This shaft takes a gear motor's torque out of a sealed housing to a camera platform, in sea water at 3 MPa. Measure outward from the motor's face.

- Motor shaft: 10 mm, 28 mm long. Its 3 mm wide key stands 1.2 mm proud from 7.5 to 27.5 mm. A mounting plate fills the first 6 mm.
- Two 6902 bearings (15 x 28 x 7): 15 to 29 mm. The housing stops their outer rings at 15 mm.
- Pressure seal for an 18 mm shaft: 32.5 to 39.5 mm. The housing ends at 40 mm.
- Clutch lining, 34 mm outside and 22 mm inside: seated at 54.5 mm.
- The clutch's pressure plate enters with a 21.9 mm spigot to 53 mm, two 3 mm pins at 8 mm radius to 48 mm, and a central M8 screw to 42 mm that pulls 2,700 N. Allow each 1 mm more for wear.

The clutch slips at 14 N m. We need 40 a year.

Sea water, a running seal and a press fit in bearings point to 316 bar, turned. Bore, 15 mm journal and 18 mm seal land are cut in one chucking, so they run true to each other.

The sea pushes the shaft inward with 3 MPa × 254 mm² = 760 N. A shoulder at 29 mm passes that to the bearings' inner rings.

The outer end is a 34 mm flange, 10.5 mm thick, which backs the lining to within 0.5 mm of its rim, where the flange is chamfered. Its 22 mm recess is 2.5 mm deep: the spigot enters 1.5 mm and keeps 1 mm for wear. The pin holes are 5 mm deep for the same reason.

The M8 hole is wet and the motor's bore is dry, so I stop them 4 mm apart.

At 14 N m the key presses with 2,800 N on 1.2 × 17 mm, or 137 MPa. Its slot cuts right through the 2.5 mm wall, which weakens the journal in torsion, so I want a torque test on the first shafts.

The part in CadQuery (millimetres):

```python
"""Tilt shaft. z runs outward, and the motor's face lies at z = 138."""

import cadquery as cq

PITCH = {3: 0.5, 4: 0.7, 5: 0.8, 6: 1, 8: 1.25, 12: 1.75}  # ISO 261 coarse
LEAD_IN = 0.5
PRESS = 0.005
HULL_WALL = 6
NOTCH_HALF = 65
POD_BAY = 40
CHEEK_T = 5
TILT_MOTOR_L = 96
MOTOR_PLATE_T = 6
TILT_FACE = 172
MOTOR_KEEPER = (10, 14, 2)
GEAR_SHAFT, GEAR_KEY = (10, 28), (3, 20)  # the gear motor's shaft, with a key DIN 6885 A 3 x 3 x 20: 137 MPa at 14 N m
LINING = (22, 34, 1.5)
CLUTCH_FLANGE_T = 10.5
CLUTCH_RECESS = 2.5
CLUTCH_PIN_R = 8
UPPER_CRADLE_WIDTH = 88  # the camera platform's base


def half_section(points):
    """The half section of a turned piece through (diameter, z)."""
    return cq.Workplane("XZ").polyline([(d / 2, z) for d, z in points]).close()


BEARINGS = {"688": (8, 10.6, 16, 5), "6000": (10, 15.1, 26, 8), "6902": (15, 19.2, 28, 7)}  # bore, inner ring, outside, width
TILT_END, MOTOR_BACK = TILT_FACE + HULL_WALL, POD_BAY + MOTOR_KEEPER[2]
GEAR_FACE = MOTOR_BACK + TILT_MOTOR_L
TILT_FLOOR, TILT_BEARING_Z, SEAL = GEAR_FACE + MOTOR_PLATE_T, TILT_FACE - 19, (18, 32, 7)
HUB_FACE = TILT_END + NOTCH_HALF - UPPER_CRADLE_WIDTH / 2 - CHEEK_T
KEYWAY_END = TILT_FLOOR + GEAR_KEY[1] + 0.5
CLUTCH_FACE = HUB_FACE - LINING[2]
CLUTCH_FLOOR = CLUTCH_FACE - CLUTCH_RECESS

journal, shoulder = BEARINGS["6902"][0] + PRESS, TILT_BEARING_Z + 2 * BEARINGS["6902"][3]
bore, floor = GEAR_SHAFT[0], GEAR_FACE + GEAR_SHAFT[1] + 1
flange_back = CLUTCH_FACE - CLUTCH_FLANGE_T

shaft = half_section([
    (0, floor),
    (bore, floor),
    (bore, TILT_FLOOR + LEAD_IN),
    (bore + 2 * LEAD_IN, TILT_FLOOR),
    (journal - 2 * LEAD_IN, TILT_FLOOR),
    (journal, TILT_FLOOR + LEAD_IN),
    (journal, shoulder),
    (SEAL[0] - 1, shoulder),
    (SEAL[0], shoulder + 2),
    (SEAL[0], flange_back),
    (LINING[1] - 2 * LEAD_IN, flange_back),
    (LINING[1], flange_back + LEAD_IN),
    (LINING[1], CLUTCH_FACE - LEAD_IN),
    (LINING[1] - 2 * LEAD_IN, CLUTCH_FACE),
    (LINING[0], CLUTCH_FACE),
    (LINING[0], CLUTCH_FLOOR),
    (0, CLUTCH_FLOOR),
]).revolve(360, (0, 0, 0), (0, 1, 0))

# keyway, through one wall
keyway = (
    cq.Workplane("XZ", origin=(0, 0, TILT_FLOOR))
    .slot2D(2 * (KEYWAY_END - TILT_FLOOR) + GEAR_KEY[0], GEAR_KEY[0], 90)
    .extrude(-journal)
)
shaft = shaft.cut(keyway)

# A blind thread has three pitches of core hole and the drill's point under it.
thread_d, thread_depth = 8, 13
core = thread_d - PITCH[thread_d]
core_end = thread_depth + 3 * PITCH[thread_d]
thread = half_section([
    (0, 0),
    (thread_d, 0),
    (thread_d, -thread_depth),
    (core, -thread_depth),
    (core, -core_end),
    (0, -core_end - 0.3 * core),
]).revolve(360, (0, 0, 0), (0, 1, 0))
shaft = shaft.cut(thread.translate((0, 0, CLUTCH_FLOOR)))

pin_d, pin_depth = 3.1, 5
pin_hole = half_section([
    (0, 0),
    (pin_d, 0),
    (pin_d, -pin_depth),
    (0, -pin_depth - 0.3 * pin_d),
]).revolve(360, (0, 0, 0), (0, 1, 0)).val()
clutch_pins = (
    cq.Workplane("XY", origin=(0, 0, CLUTCH_FLOOR))
    .polarArray(CLUTCH_PIN_R, -30, 360, 2)
    .eachpoint(lambda loc: pin_hole.moved(loc), True)
)
shaft = shaft.cut(clutch_pins)

result = shaft
```
